- Axle of a belt tensioning roller in a robot's upper arm. It stands on a lever and is free at its other end.
- Datum: the top of a 9 mm boss on the lever. Below it runs a reamed 5 mm hole, 4 mm deep and open at the bottom, where nothing may stick out.
- Two 626 ball bearings, 6 x 19 x 6 mm, stand on the boss one above the other. Their inner rings are 10.2 mm outside. The pin must keep them on the boss.
- Above them the roller has a lip with a 17 mm bore.
- Load: the belt presses with up to 68 N, 6 mm above the datum, always from the same side.
- The pin goes in from the roller's side, before the lever is screwed into the arm. It never has to come apart again.
- Cleanroom air, 20 to 25 °C. Yearly need: 300.

One turned piece does the work of axle, spacer and retainer. The 6 mm length carries both bearings and is 12 mm long, as they are. Its head, 9 mm across and 1.2 mm thick, holds the inner rings down and touches nothing else: the outer rings and the roller's 17 mm lip turn clear of it. A circlip would need a groove and could spring off inside the arm.

The foot steps down to 5.04 mm and is pressed into the lever's 5 mm hole. The step lands on the boss, so it sets the distance from boss to head without measuring. The foot is 4 mm long and ends flush.

The weakest section is at that step, where 68 N acts on an arm of 6 mm. That gives 32 x 408 / (π x 5.04³) = 32 N/mm², so the thin foot is strong enough.

I turn it from 303 stainless, which cuts cleanly and needs no plating on its fits. Chamfers of 0.3 mm start the press fit and break the head's edge.

CAD program (CadQuery, mm):

```python
"""Long idler pin."""

import cadquery as cq

TIGHT = 0.04
EDGE_BREAK = 0.3
IDLER_BEARING, LEVER_T, LEVER_BOSS = (6, 19, 6), 3, 1  # 626

bearings = 2

d, top, foot = IDLER_BEARING[0], bearings * IDLER_BEARING[2], -LEVER_T - LEVER_BOSS
pin = (
    cq.Workplane("XY", origin=(0, 0, foot))
    .circle((d - 1 + TIGHT) / 2)
    .extrude(-foot)
    .faces(">Z")
    .workplane()
    .circle(d / 2)
    .extrude(top)
    .faces(">Z")
    .workplane()
    .circle((d + 3) / 2)
    .extrude(1.2)
    .faces("<Z or >Z")
    .edges()
    .chamfer(EDGE_BREAK)
)

result = pin
```
